The top of a bedside pump box needs a dark, smooth window that hides the electronics until a digit lights up, and through which three touch keys work and can be found by feel. It is glued into a pocket of the rim, 129 x 69 mm with 21.5 mm corners and 2.5 mm deep; from the pocket's centre, the digit covers 34 x 56 mm in the middle, and the keys' springs press up from below at 48 mm to one side, 18.5 mm apart. The box travels by parcel and cracked fronts come back as returns, the light guide ends 0.2 mm below the pocket's floor, and 30,000 are needed a year.

Smoked acrylic does both optical jobs in one piece: it looks black when the digit is off and lets its light through when on. At 2 mm thick it lies 0.5 mm below the top of the rim, so a flat knock meets the rim first.

The outline is 0.15 mm smaller than the pocket all round, which lets it drop in with no trimming but at the gate, whose stub must stand out by less than that. The underside stays flat over the digit and against the touch springs, and its lower edge has a 0.3 mm chamfer. Glue on the pocket's floor, kept clear of the digit and the keys, holds it down against the springs.

Three recesses, 0.4 mm deep with sloping sides, mark the keys for a fingertip. Two are round, 13 mm across, and the middle one is a rounded rectangle, so touch alone finds the middle key; the round two are alike, and are told apart by their place on either side of it. They leave 1.6 mm of acrylic over the springs. Injection moulding forms outline and recesses in one shot, and the gate sits on the edge, where the rim hides its mark.

The part in CadQuery (millimetres):

```python
"""Lens."""

import cadquery as cq

BOX_W = 140
BOX_L = 80
BOX_R = 27
RIM_W = 5.5
LENS_T = 2
KEY_X, KEY_PITCH, KEY_D = 48, 18.5, 13
KEYS = [(KEY_X, k * KEY_PITCH) for k in (1, 0, -1)]

inset = RIM_W + 0.15

part = (
    cq.Workplane("XY")
    .rect(BOX_W - 2 * inset, BOX_L - 2 * inset)
    .extrude(LENS_T)
    .edges("|Z")
    .fillet(BOX_R - inset)
    .faces("<Z")
    .edges()
    .chamfer(0.3)
)

# touch keys: mode, power, strength
power_key = (
    cq.Sketch()
    .rect(KEY_D + 0.5, KEY_D - 0.5)
    .vertices()
    .fillet(4)
    .moved(cq.Location(cq.Vector(*KEYS[1], 0)))
)
part = (
    part.faces(">Z")
    .workplane(origin=(0, 0, LENS_T))
    .pushPoints([KEYS[0], KEYS[2]])
    .circle(KEY_D / 2)
    .cutBlind(-0.4, taper=45)
    .faces(">Z")
    .workplane(origin=(0, 0, LENS_T))
    .placeSketch(power_key)
    .cutBlind(-0.4, taper=45)
)

result = part
```
